The link joints of a palletizing robot turn on stepped pins, 30 mm in diameter. The same disc is to close both ends of each pin: one holds the bearing on, the other holds the pin in its lug. Eight per robot, 2,400 a year.

- The pin has an M10 thread, 21 mm deep, in each end.
- Bearing end: the disc clamps the inner ring of a taper bearing, 30 mm bore. The pin ends 1 mm short of the ring's face; a shim, 10 x 16 mm, picked for the bearing's preload, fills the gap, so that the screw draws up solid. A rubber seal with a 40 mm lip sits 2 to 9 mm outside the ring's face and must run on the disc.
- Nothing may stand beyond the eye's end, 11 mm outside the ring's face.
- Lug end: the disc bears on a machined face round the 30 mm bore; the pin ends 1 mm short of it.
- Axial thrust up to 4 kN; slow swinging; dust.

The seal decides the diameter: the rim is its running track, so the disc is 40 mm across. That also leaves a ring about 4 mm wide to bear on the bearing or the lug.

The head of an M10 cap screw would add 10 mm and pass the eye's end, so the hole is countersunk. The cone is 5.7 mm deep. A thickness of 7 mm leaves 1.3 mm of straight hole under it, keeps the rim beneath the seal's lip, and ends 4 mm inside the eye.

The disc is turned from C45 bar in one piece with its track, with 0.5 mm chamfers. These leave 39 mm across the end, where a 40 mm seal wants a lead-in from about 37 mm, so they don't spare the lip by themselves: the seal must be pushed on over a tapered plug, 37 to 40 mm, held against the disc. In dust a seal's track wants about 55 HRC, and C45 bar, at about 200 HB, is far softer, so the rim must be induction-hardened. It is then ground without lead, to Ra 0.2 to 0.8 µm, and masked while the rest is zinc-plated: zinc is too soft for a seal's track.

CAD program (build123d, mm):

```python
"""Pin washer."""

from dataclasses import dataclass
from build123d import *

CUT = Mode.SUBTRACT
CENTRE = ((0, 0),)
PITCH = {3: 0.5, 4: 0.7, 5: 0.8, 6: 1, 8: 1.25, 10: 1.5, 12: 1.75, 16: 2, 20: 2.5, 24: 3}
CLEAR = {3: 3.4, 4: 4.5, 5: 5.5, 6: 6.6, 8: 9, 10: 11, 12: 13.5, 16: 17.5, 20: 22}
SUNK = 2.24  # ISO 10642 head, in diameters


def half_section(*points):
    """A sketch to revolve, from (diameter, z)."""
    return Face(Wire.make_polygon([(d / 2, 0, z) for d, z in points]))


@dataclass
class Holes:
    """Like holes whose mouths lie at z on a plane and look along it (way 1) or against it.
    kind: drill, tap, ream, flat (flat-bottomed), seat (finished to H7), face (a faced pad) or groove."""

    at: list
    z: float
    way: int
    kind: str
    d: float
    depth: float
    through: bool = False
    mouth: float = 0  # diameter of a countersink or lead-in
    inner: float = 0  # diameter that a groove leaves standing, or of the cored hole in a seat or face
    plane: Plane = None

    def seats(self, lift=0):
        flip = Rot(0 if self.way > 0 else 180, 0, 0)
        return [(self.plane or Plane.XY).location * Pos(x, y, self.z) * flip * Pos(0, 0, lift) for x, y in self.at]

    @property
    def core(self):
        return round((self.d - PITCH[self.d]) * 20) / 20

    @property
    def drilled(self):
        return self.depth + (0 if self.through else 2.5 * PITCH[self.d])

    def section(self):
        axis = self.inner if self.kind == "groove" else 0
        top = [(self.mouth, 0), (self.d, (self.d - self.mouth) / 2)] if self.mouth else [(self.d, 0)]
        end = [(self.core, -self.depth), (self.core, -self.drilled)] if self.kind == "tap" and not self.through else []
        wall = [*top, (self.d, -self.depth), *end]
        return half_section((axis, 0), *wall, (axis, wall[-1][1]))


def passing(at, z, way, m, depth, sunk=False, **more):
    return Holes(at, z, way, "drill", CLEAR[m], depth, through=True, mouth=SUNK * m if sunk else 0, **more)


def machine(*groups):
    for holes in groups:
        with Locations(*holes.seats()):
            add(Solid.revolve(holes.section(), 360, Axis.Z), mode=CUT)


@dataclass
class Turned:
    """Steps (diameter, from z, to z) outside and in a through bore; every outer corner is chamfered, and a change of fit has a ramp."""

    outside: list
    inside: list = ()
    edge: float = 0.8

    def contour(self, bore=False):
        steps, way, points = self.inside if bore else self.outside, -1 if bore else 1, []
        for k, (d, z0, z1) in enumerate(steps):
            drops = [way * (d - steps[n][0]) / 2 if 0 <= n < len(steps) else self.edge for n in (k - 1, k + 1)]
            low, high = (min(self.edge, drop) for drop in drops)
            points += [(d - 2 * way * low, z0), (d, z0 + (low if low > 0.05 else 2))] if low > 0 else [(d, z0)]
            points += [(d, z1 - (high if high > 0.05 else 2)), (d - 2 * way * high, z1)] if high > 0 else [(d, z1)]
        return points

    def section(self):
        inside = self.contour(True) or [(0, self.outside[0][1]), (0, self.outside[-1][2])]
        return half_section(*self.contour(), *inside[::-1])


WASHER_T = 7
PIN_WASHER = Turned([(40, 0, WASHER_T)], edge=0.5)  # the outer seal runs on its rim
PIN_WASHER_HOLE = passing(CENTRE, WASHER_T, 1, 10, WASHER_T, sunk=True)
UP = (0, 0, 1)


def lift(z):
    return Pos(0, 0, z)


def way(frame, *direction):
    return [round(v, 6) for v in (frame * Pos(*(direction or UP))).position - frame.position]


with BuildPart() as washer:
    revolve(PIN_WASHER.section())
    machine(PIN_WASHER_HOLE)

result = washer.part
```
